- Guides a rod, 69.94 mm over its chrome, at one end of a servo cylinder, without stick-slip, and slows the piston at the end of its stroke.
- Datum: the barrel's end face, inward negative.
- Barrel: seat 110 diameter, 88 deep; beyond it a 100 mm bore. Oilways of 6 mm enter at -50 (210 bar feed) and -24 (3.5 bar drain).
- End cap: recess 110.15 diameter and 8.2 deep; leakage gathers in it, out to 92 diameter, and must get back to the drain.
- Piston: a collar of 95.88 on the rod comes within the seat over the last 15 mm of stroke.
- Flow restrictors: bought screws M6 x 6 with a 0.3 mm bore.
- Chamber: 210 bar, 280 at worst, higher while cushioning. Side force: allow 10 kN. Rod speed 1.4 m/s.
- 240 a year.

The rod should float on oil, but may touch at start-up, so the bush is phosphor bronze. It is turned from cored bar, and bore, recess and outside are ground last.

Six pockets, 62 mm long and 2 mm deep, lie round the 70 mm bore. A 40 mm disc cutter sinks them. Each has its own restrictor, so a pocket that the rod approaches gains pressure and pushes back. I expect about 40 kN of support at half the gap of 0.03 mm, to be tested.

A ring gallery at -50 feeds all six. O-ring grooves at -66 and -37 shut it off from chamber and drain. They are 6.8 mm wide, which leaves room for a back-up ring on each side of a 3 mm cord. A second gallery at -24 collects leakage, through two 5 mm holes that run between the pockets.

The inner end has a recess of 96 mm, 15 mm deep. The collar enters it with a small gap and traps the oil. The bush is 96 mm long, so it stands 8 mm into the cap with 0.2 mm to spare.

The model, in CadQuery:

```python
"""Hydrostatic bearing. Six pockets, each fed through a jet from the ring gallery; the recess at its inner end is the cushion"""

import math
import cadquery as cq

FIT = 0.04  # play of a pilot, off the shaft
ROD_D = 70
COLLAR_D = 96
CUSHION = 15
CUSHION_LEAD = 0.3  # on the collar and in the mouth of its recess
BEARING_D, BEARING_IN, BEARING_OUT = 110, 88, 8  # inside and outside the barrel's end
POCKETS, POCKET_SPAN, POCKET_CUTTER, POCKET_DEPTH = 6, (-60, 2), 40, 2
FEED_Z, DRAIN_Z, GALLERY_D, GALLERY_W = -50, -24, 102, 10  # ring galleries, from the barrel's end
BEARING_RING = (105, 3)
BEARING_RING_Z = (-66, -37)
BEARING_RING_ROOM = 4
BACKUP_T = 1.4
JET_THREAD, JET_CORE, JET_THREADED, JET_DEPTH = 6, 5, 8, 15
LEAK_D, LEAK_CROSS_D = 5, 4


def outline(*corners):
    """The corners as points; a third number chamfers the corner by that much."""
    points = []
    for k, (r, z, *size) in enumerate(corners):
        for other in (corners[k - 1], corners[k + 1]) if size else ():
            step = size[0] / math.dist(other[:2], (r, z))
            points.append((r + (other[0] - r) * step, z + (other[1] - z) * step))
        if not size:
            points.append((r, z))
    return points


BEARING_R = (BEARING_D - FIT) / 2
BEARING_SECTION = outline((COLLAR_D / 2, -BEARING_IN, CUSHION_LEAD),
                          (BEARING_R, -BEARING_IN, 1), (BEARING_R, BEARING_OUT, 1),
                          (ROD_D / 2, BEARING_OUT, 0.5), (ROD_D / 2, CUSHION - BEARING_IN, 1),
                          (COLLAR_D / 2, CUSHION - BEARING_IN))
RING_GROOVE_D, RING_GROOVE_W = BEARING_D - 1.6 * BEARING_RING[1], BEARING_RING_ROOM + 2 * BACKUP_T
BEARING_GROOVES = [*[(GALLERY_D, z, GALLERY_W) for z in (FEED_Z, DRAIN_Z)],
                   *[(RING_GROOVE_D, z, RING_GROOVE_W) for z in BEARING_RING_Z]]
LEAK_R = 43
POCKET_R = (ROD_D - POCKET_CUTTER) / 2 + POCKET_DEPTH

bearing = cq.Workplane("XZ").polyline(BEARING_SECTION).close().revolve(360, (0, 0), (0, 1))

for root, z, width in BEARING_GROOVES:
    groove = (
        cq.Workplane("XY", origin=(0, 0, z - width / 2))
        .circle(BEARING_D / 2 + 1)
        .circle(root / 2)
        .extrude(width)
    )
    bearing = bearing.cut(groove)

pocket = (
    cq.Workplane("XY", origin=(POCKET_R, 0, POCKET_SPAN[0]))
    .circle(POCKET_CUTTER / 2)
    .extrude(POCKET_SPAN[1] - POCKET_SPAN[0])
)
# the jets start a little outside the gallery's floor
jet_plane = cq.Workplane("YZ", origin=(GALLERY_D / 2 + 0.5, 0, FEED_Z))
jet = (
    jet_plane.circle(JET_THREAD / 2).extrude(-(JET_THREADED + 0.5))
    .union(jet_plane.circle(JET_CORE / 2).extrude(-(JET_DEPTH + 0.5)))
)
angles = range(0, 360, 360 // POCKETS)
for a in angles:
    bearing = bearing.cut(pocket.rotate((0, 0, 0), (0, 0, 1), a))
for a in angles:
    bearing = bearing.cut(jet.rotate((0, 0, 0), (0, 0, 1), a))

# drilled down from the outer face, and met by a cross hole from the drain gallery
leak_end = DRAIN_Z - 3
leak = (
    cq.Workplane("XZ", origin=(LEAK_R, 0, 0))
    .polyline([
        (0, BEARING_OUT + 0.5),
        (LEAK_D / 2, BEARING_OUT + 0.5),
        (LEAK_D / 2, leak_end),
        (0, leak_end - LEAK_D / 2 / math.tan(math.radians(59))),
    ])
    .close()
    .revolve(360, (0, 0), (0, 1))
)
leak_cross = (
    cq.Workplane("YZ", origin=(LEAK_R, 0, DRAIN_Z))
    .circle(LEAK_CROSS_D / 2)
    .extrude(GALLERY_D / 2 - LEAK_R + 0.5)
)
for a in (90, 270):
    for hole in (leak, leak_cross):
        bearing = bearing.cut(hole.rotate((0, 0, 0), (0, 0, 1), a))

result = bearing
```
